- Backs the seam where the upper and lower skins of a drone's centre wing meet at the leading edge.
- Wing section: NACA 4414, chord 345, constant along the span.
- Skins: polycarbonate, 0.8 thick, meeting on the chord line with a 0.17 glue gap. The strip lies inside them.
- End fittings leave 932 between them.
- Ribs may be cut back by up to 1 mm over the first 12 mm behind the nose.
- Shear along the seam: 3 N/mm, when a front lift rotor pulls fully and the rear one idles.
- Skin temperature: up to 55 °C in the sun.
- 100 needed a year.

Two 0.8 mm edges butted at the nose give almost no glue area, and the nose takes every knock. A strip behind them turns the butt into two laps.

It is vacuum-formed from polycarbonate like the skins, so all three grow together in the sun and the glue isn't sheared. A male tool serves. It has the shape of the strip's inner face, 1.45 inside the wing's contour: the skin's 0.8, 0.15 of epoxy and the strip's own 0.5. The strip is trimmed square.

It is 0.5 thick and lies 0.95 inside the contour: the skin's 0.8 and 0.15 of epoxy. At 3 N/mm the strip sees 6 MPa in shear, far below what polycarbonate bears. It reaches 10 behind the nose. Measured round the curve, each skin laps on it by at least 12, so the glue carries 0.25 MPa.

The length of 930 leaves 1 at each end fitting.

The model, in FreeCAD:

```python
"""Centre nose strip."""

import math
import FreeCAD as App
import Part
from FreeCAD import Vector

BOND = 0.15  # epoxy line between a skin and what it lies on
SKIN = 0.8
CORE = SKIN + BOND
ROOT_CHORD = 345
WING_FOIL = (0.14, 0.04)  # thickness and camber of NACA 4414
EDGE_HALF = 1.3  # blunt trailing edge of two drawn skins
CENTRE_STRINGER_L = 930
NOSE_STRIP_T, NOSE_STRIP_DEPTH = 0.5, 10  # both skins lap on it, 12 wide or more
FAR = 4000


def foil_point(v, inset=0):
    """A point of a NACA four-digit section: v runs from -1 (trailing edge, below) through 0 (nose) to 1.

    The nose is at the origin, x forward and z up.
    """
    chord = ROOT_CHORD
    thick, camber = WING_FOIL

    def point(v):
        s = v * v
        half = 5 * thick * chord * (0.2969 * abs(v) - 0.126 * s - 0.3516 * s**2 + 0.2843 * s**3 - 0.1036 * s**4) + EDGE_HALF * s
        mean = camber * chord * ((0.8 * s - s * s) / 0.16 if s < 0.4 else (0.2 + 0.8 * s - s * s) / 0.36)
        return Vector(-chord * s, 0, mean + math.copysign(half, v))

    way = point(v + 1e-4) - point(v - 1e-4)
    way.normalize()
    return point(v) + Vector(-way.z, 0, way.x) * inset


def foil_steps(back):
    end = math.sqrt(1 - back / ROOT_CHORD)
    return [end * k / 16 for k in range(-16, 17)]


def foil(inset, back):
    """What lies inset inside the section, ending back ahead of the trailing edge."""
    points = [foil_point(v, inset) for v in foil_steps(back)]
    curve = Part.BSplineCurve()
    curve.interpolate(Points=points, Parameters=[float(k) for k in range(len(points))])
    closing = Part.LineSegment(points[-1], points[0])
    return Part.Face(Part.Wire([curve.toShape(), closing.toShape()]))


def nose_solid(length, inset):
    face = foil(inset, 30)
    face.translate(Vector(0, -30, 0))
    return face.extrude(Vector(0, length + 60, 0))


length = CENTRE_STRINGER_L

slab = Part.makeBox(NOSE_STRIP_DEPTH + FAR, length, 2 * FAR, Vector(-NOSE_STRIP_DEPTH, 0, -FAR))
strip = nose_solid(length, CORE).common(slab)
strip = strip.cut(nose_solid(length, CORE + NOSE_STRIP_T))

result = strip
Part.show(result)
```
